Turning a knob on an air regulator must drive a nut down onto a spring, and clockwise must mean more pressure. The screw hangs in a plastic cap whose top wall is 3 mm thick with an 8.1 mm hole; from that wall's underside, the nut, 6 mm high and kept from turning, moves between 2 to 8 mm and 12 to 18 mm below. Above, the knob slides 3 mm along the screw and drives it from 5 mm upward, with room up to 13.5 mm. The spring pushes up with as much as 155 N, or 280 N if the valve leaks; the air is damp, and 30,000 screws are made yearly.

The screw turns in place and the nut travels, so a right-hand thread would raise the nut on a clockwise turn. I cut M8 x 1 left-hand: ten turns give the 10 mm. Free-cutting steel, turned from bar and zinc plated, suits the many diameters.

A flange 12 mm wide and 2 mm thick bears under the plastic wall. 280 N on 62 mm² is 4.5 MPa, which the plastic can carry. The flange is also the nut's upper stop. A groove below the thread takes a clip as the lower stop, and one 3.2 mm above the wall's underside takes the clip that keeps the screw in the cap.

The shank is 7.9 mm, to turn in the 8.1 mm hole. From 5 mm upward four flats make a 6 mm square, on which the knob can slide and still drive.

The model, in CadQuery:

```python
"""Adjusting screw."""

import cadquery as cq

M8 = (8, 1)


def male(thread, tip, shoulder):
    """Corners of an outside thread, with a chamfer at its tip and a relief at its shoulder."""
    d, pitch = thread
    root, end = round(d - 1.5 * pitch, 1), shoulder - round(1.55 * pitch, 1)
    return [(root, tip), (d, tip + (d - root) / 2), (d, end), (root, end), (root, shoulder)]


def groove(d, root, z, width):
    return [(d, z), (root, z), (root, z + width), (d, z + width)]


NUT_TRAVEL = 10
NUT_Z = 49
BONNET_TOP = 57
STOP_Z, KEEPER_Z = NUT_Z - NUT_TRAVEL - BONNET_TOP, 3.2  # one clip stops the nut, one keeps the screw in the bonnet
SQUARE, SCREW_TOP = (6, 5), 13.5  # across flats, and where they start: the knob slides on them
ADJUSTING_SCREW = [
    (5.9, STOP_Z - 2.5), (6.5, STOP_Z - 2.2),
    *groove(6.5, 4, STOP_Z - 0.75, 0.75),
    *male(M8, STOP_Z, -2)[1:],
    (12, -2), (12, 0), (7.9, 0),
    *groove(7.9, 6, KEEPER_Z, 0.75),
    (7.9, SCREW_TOP - 0.5), (6.9, SCREW_TOP),
]  # left-hand thread


def plug(corners):
    """A solid of revolution about z through corners (diameter, z), closed on its axis."""
    points = [(0, corners[0][1]), *[(d / 2, z) for d, z in corners], (0, corners[-1][1])]
    return cq.Workplane("XZ").polyline(points).close().revolve(360, (0, 0, 0), (0, 1, 0))


def with_flats(corners, across, z):
    """A turned piece with a square milled on it, from z to its top."""
    waste = cq.Workplane("XY", origin=(0, 0, z)).rect(20, 20).rect(across, across).extrude(10)
    return plug(corners).cut(waste)


result = with_flats(ADJUSTING_SCREW, *SQUARE)
```
